Lower half of a plug-in battery case for a flying toy; 100,000 a year. Datum: centre of its outer face, Z up, mm.

The case fills 25.2 (X) x 44.8 (Y) and slides into a bay of 25.7 x 45.3. At the -Y end the bay has a slot 2.4 wide at X -5, meant to stop a battery that is turned round. Fingers reach both long flanks at the middle, over 14, and pull down with up to 25 N.

The upper half meets this one at Z 5.5. It has four barbs at Y ±11.5 on both flanks: 3.5 wide, tops at Z 7, tips at X ±12, in channels 6.2 wide and 1.1 deep. The pull passes through them.

Inside lie a pouch cell, 20 x 30 x 9, centred at Y -5.7 on 0.5 of foam tape, and a board, 20.6 x 10.4, centred at Y 16 with its underside at Z 5.3. Two sockets stand on the board, at X 5.2, Y 12.4 and at X -5, Y 18, and their plugs push it down; the first one's pins end under it at Z 4.1. The cell's two tabs, 2 wide at X ±8.8, run under the board to Y 14.1. In a crash the cell must not reach the board's edge or those pins.

The pull runs from the fingers through this part to the barbs, so those two features come first.

A recess in each flank, 14.4 mm long and 1.1 mm deep, ends in a ledge at Z 1.6 for the fingertips. Four loops, 6 mm wide, rise 3 mm above the seam and drop over the barbs. At 25 N each carries 6.3 N on two legs of about 1 x 1 mm, or 3 MPa. Each window has 0.15 mm of room past its barb, so that all four engage before the halves meet. The loops are short for the 0.45 mm that they must spring, so the case is closed once, and that snap is to be tested.

The part is an ABS injection moulding with a 1.1 mm floor. The loop windows are the ends of channels from the outer face, so no slide is needed. Five ribs carry the board at Z 5.3, and a fence 3.6 mm high holds the cell back. A 1.2 mm rib at X -5 fits the bay's slot. Six shallow grooves run along the outer face.

CAD program (CadQuery, mm):

```python
"""Battery lid."""

import math

import cadquery as cq

LEAD_IN = 0.3
SEAT_DRAFT = 0.5
FIT = 0.1  # a side, between mouldings that locate each other
PACK_L = 44.8
PACK_W = 25.2
PACK_WALL = 1.1
PACK_SIDE = 2.2
PACK_FLOOR = 1.1
PACK_CORNER = 0.8
SEAM_Z = 5.5
PACK_INSIDE_R = 0.4
GROOVES, GROOVE_PITCH, GROOVE_W, GROOVE_DEPTH, GROOVE_START = 6, 2.5, 1.1, 0.2, 8
CLIP_Y, CLIP_W, CLIP_H, CLIP_WINDOW_W, SIDE_RECESS = 11.5, 6, 3, 4, 1.1  # four loops of the lid, each between two channels in the flank
CLIP_BARB_H = 1.5
CLIP_ROOM = 0.15  # past each barb, so that every loop drops in before the halves meet at the seam
LEDGE_W = 14.4
NAIL_LEDGE = 1.6
KEY_X = -5
KEY_W = 1.2
KEY_OUT = 1.4
CELL_L = 30
CELL_Y = -5.7
CELL_PLAY = 0.6
PACK_BOARD_Z = 5.3
REST_X, REST_YS, REST_L, REST_W = 10.2, (11.9, 20.9), 1.8, 1.2  # ribs that trap the board's corners
SOCKET_RESTS = [(REST_X, 15.3), (-REST_X, 17.5), (1.8, 11.2)]  # three that back the sockets, beside the cell's tabs
FENCE_L, FENCE_H = 14.4, 3.6  # keeps the cell off the board's edge and pins in a crash
CLIPS = [(x * PACK_W / 2, y * CLIP_Y) for x in (-1, 1) for y in (-1, 1)]


def drafted(width, length, start, end, places=((0, 0),), radius=0, draft=SEAT_DRAFT):
    """A block centred on each place, full size at start and narrower by the draft at end."""

    def outline(inset, z):
        sketch = cq.Sketch().rect(width - 2 * inset, length - 2 * inset)
        if radius:
            sketch = sketch.vertices().fillet(radius - inset).reset()
        return sketch.moved(cq.Location(cq.Vector(0, 0, z)))

    inset = abs(end - start) * math.tan(math.radians(draft))
    block = cq.Workplane("XY").placeSketch(outline(0, start), outline(inset, end)).loft().val()
    return cq.Workplane("XY").pushPoints(places).eachpoint(lambda loc: block.moved(loc), True)


def pack_room(height):
    """The room in one half of the battery case, from the seam; the flanks are thin beyond the far clips."""
    length = PACK_L - 2 * PACK_WALL
    end_length = (PACK_L - CLIP_W) / 2 - CLIP_Y - 2 * (PACK_WALL + FIT)
    start_y = PACK_WALL - PACK_L / 2
    room = drafted(PACK_W - 2 * PACK_SIDE, length, SEAM_Z, height, [(0, start_y + length / 2)], PACK_INSIDE_R)
    return room.union(
        drafted(PACK_W - 2 * PACK_WALL, end_length, SEAM_Z, height, [(0, start_y + end_length / 2)], PACK_INSIDE_R)
    )


def ledge_rooms(height):
    """The recess in each flank of one half, from the seam to its ledge."""
    x = (PACK_W + LEDGE_W) / 2 - SIDE_RECESS
    return drafted(LEDGE_W, LEDGE_W, SEAM_Z, height, [(-x, 0), (x, 0)])


def clip_channels(width, start, end):
    """A channel in the flank at each clip; it widens from start to end, the way that the mould's steel leaves."""
    return drafted(2 * SIDE_RECESS, width, start, end, CLIPS, draft=-SEAT_DRAFT)


def loop_windows():
    """The window in each loop of the lid is the end of a channel from the grooved face."""
    return clip_channels(CLIP_WINDOW_W, SEAM_Z + CLIP_BARB_H + CLIP_ROOM, 0)


def pack_key(height):
    """One half's share of the key, from the seam."""
    length = KEY_OUT + PACK_WALL / 2
    return drafted(KEY_W, length, SEAM_Z, height, [(KEY_X, PACK_WALL / 2 - PACK_L / 2 - length / 2)])


flank, top = PACK_W / 2, SEAM_Z + CLIP_H
inner = flank - SIDE_RECESS + FIT / 2

lid = (
    drafted(PACK_W, PACK_L, SEAM_Z, 0, radius=PACK_CORNER)
    .faces("<Z")
    .edges()
    .chamfer(LEAD_IN)
    .union(pack_key(2 * LEAD_IN))
    .cut(pack_room(PACK_FLOOR))
)

grooves = (
    cq.Workplane("XY", origin=(0, -GROOVE_START, 0))
    .rarray(GROOVE_PITCH, 1, GROOVES, 1)
    .rect(GROOVE_W, PACK_L)
    .extrude(GROOVE_DEPTH)
)
lid = lid.cut(grooves).cut(ledge_rooms(NAIL_LEDGE))

# four loops for the upper half's barbs
for y in (-CLIP_Y, CLIP_Y):
    loops = (
        cq.Workplane("XZ", origin=(0, y, 0))
        .polyline([(inner, SEAM_Z), (flank, SEAM_Z), (flank, top), (inner + FIT, top), (inner, top - 2 * FIT)])
        .close()
        .extrude(CLIP_W / 2, both=True)
        .mirror("YZ", union=True)
    )
    lid = lid.union(loops)
lid = lid.cut(loop_windows())

rests = [(-REST_X, REST_YS[1]), (REST_X, REST_YS[1]), *SOCKET_RESTS]
lid = lid.union(drafted(REST_L, REST_W, PACK_BOARD_Z, PACK_FLOOR, rests, draft=-SEAT_DRAFT))

fence_y = CELL_Y + CELL_L / 2 + CELL_PLAY + PACK_WALL / 2
lid = lid.union(drafted(FENCE_L, PACK_WALL, PACK_FLOOR, PACK_FLOOR + FENCE_H, [(0, fence_y)]))

result = lid
```
